- Third wheel in a servo's gear train: slows a small pinion 3.8:1 and turns the pinion of the last mesh.
- Datum: top face of the output wheel, over which this wheel reaches.
- Driving pinion: hardened steel, 10 teeth, module 0.3, shift +0.4, toothed from 0.2 to 2.7 up; centre distance 7.2 mm.
- Another wheel passes overhead at 2.7.
- The output shaft, 6.7 mm across, stands 9.4 mm from this wheel's axis.
- It sits on a hardened pinion whose end, from 0.35 up, has ten tooth stubs: module 0.4, shift +0.4, turned down to 4.02 mm and chamfered by 0.3 mm at their upper end, with hobbed fillets between them.
- Torque 0.2 N m at stall, in both directions; it must never slip.
- Made 20,000 times a year.

At a pitch radius of 5.7 mm, 0.2 N m is 35 N on a tooth of module 0.3. I estimate some 1,300 MPa on the flanks, still to be tested, and only hardened steel bears that. So it is 16MnCr5, hobbed and case-hardened.

The ratio gives 38 teeth, shifted −0.4 to match the pinion. The tip diameter is 11.76 mm, which passes the output shaft with just under 0.2 mm. Of the 2.7 mm between the neighbouring wheels, 2 mm goes to the face, and the rest is clearance above and below.

The hole is broached to the shape of the pinion's stubs, 0.02 mm tight across their outside: the teeth carry the torque, and the press only holds the wheel in place. It is first drilled to 3.65 mm, so that the hole's own teeth stay clear of the fillets between the stubs. Both mouths are countersunk by 0.1 mm, to 3.85 mm, which takes the sharp edges off the hole's teeth; the press itself is at 4 mm, and the chamfer on the stubs starts it.

The part in CadQuery (millimetres):

```python
"""Wheel C, the third wheel. z = 0 is its underside, 0.35 mm above the output wheel's top face."""

import math
import cadquery as cq

MESH_C = (0.3, 10, 38, 0.4)
MESH_F = (0.4, 10, 37, 0.4)
BACKLASH = 0.03
STUB_DEPTH, STUB_PRESS = 0.35, 0.02  # a pinion's teeth are turned down to stubs that key it in its wheel
WHEEL_C_BORE = 3.65
WHEEL_BORE_EDGE = 0.1
WHEEL_C_FACE = 2


def toward(centre, distance, angle):
    return (centre[0] + distance * math.cos(math.radians(angle)), centre[1] + distance * math.sin(math.radians(angle)))


def pinion_of(mesh):
    return mesh[0], mesh[1], mesh[3]


def wheel_of(mesh):
    return mesh[0], mesh[2], -mesh[3]


def tip_d(module, count, shift):
    return module * (count + 2 + 2 * shift)


def root_d(module, count, shift):
    return module * (count - 2.5 + 2 * shift)


def stub_d(mesh):
    return root_d(*pinion_of(mesh)) + 2 * STUB_DEPTH


def teeth(module, count, shift, backlash=0.0):
    """The outline of a spur gear of 20 degrees with a tooth on +x."""
    angle, pitch_r = math.radians(20), module * count / 2
    base_r, root_r, tip_r = pitch_r * math.cos(angle), root_d(module, count, shift) / 2, tip_d(module, count, shift) / 2
    thickness = module * (math.pi / 2 + 2 * shift * math.tan(angle)) - backlash
    middle_r, step = (base_r + tip_r) / 2, 360 / count

    def half(r):
        roll = math.acos(min(base_r / r, 1))
        return math.degrees(thickness / (2 * pitch_r) + math.tan(angle) - angle - math.tan(roll) + roll)

    def at(r, turn):
        return toward((0, 0), r, turn)

    gear = cq.Workplane("XY").moveTo(*at(root_r, -half(base_r)))
    for turn in (k * step for k in range(count)):
        gear = (
            gear.lineTo(*at(base_r, turn - half(base_r)))
            .threePointArc(at(middle_r, turn - half(middle_r)), at(tip_r, turn - half(tip_r)))
            .threePointArc(at(tip_r, turn), at(tip_r, turn + half(tip_r)))
            .threePointArc(at(middle_r, turn + half(middle_r)), at(base_r, turn + half(base_r)))
            .lineTo(*at(root_r, turn + half(base_r)))
            .threePointArc(at(root_r, turn + step / 2), at(root_r, turn + step - half(base_r)))
        )
    return gear.close()


def bore_through(d, length, edge):
    """A bore with a lead-in at each end."""
    return (
        cq.Workplane("XZ")
        .polyline([(0, 0), (d / 2 + edge, 0), (d / 2, edge), (d / 2, length - edge), (d / 2 + edge, length), (0, length)])
        .close()
        .revolve(360, (0, 0, 0), (0, 1, 0))
    )


mesh = MESH_C
face = WHEEL_C_FACE
on = MESH_F
press = STUB_PRESS
backlash = BACKLASH
bore = WHEEL_C_BORE

turned = cq.Workplane("XY").circle((stub_d(on) - press) / 2).extrude(face)
stubs = teeth(*pinion_of(on)).extrude(face).intersect(turned)

result = (
    teeth(*wheel_of(mesh), backlash)
    .extrude(face)
    .cut(stubs)
    .cut(bore_through(bore, face, WHEEL_BORE_EDGE))
)
```
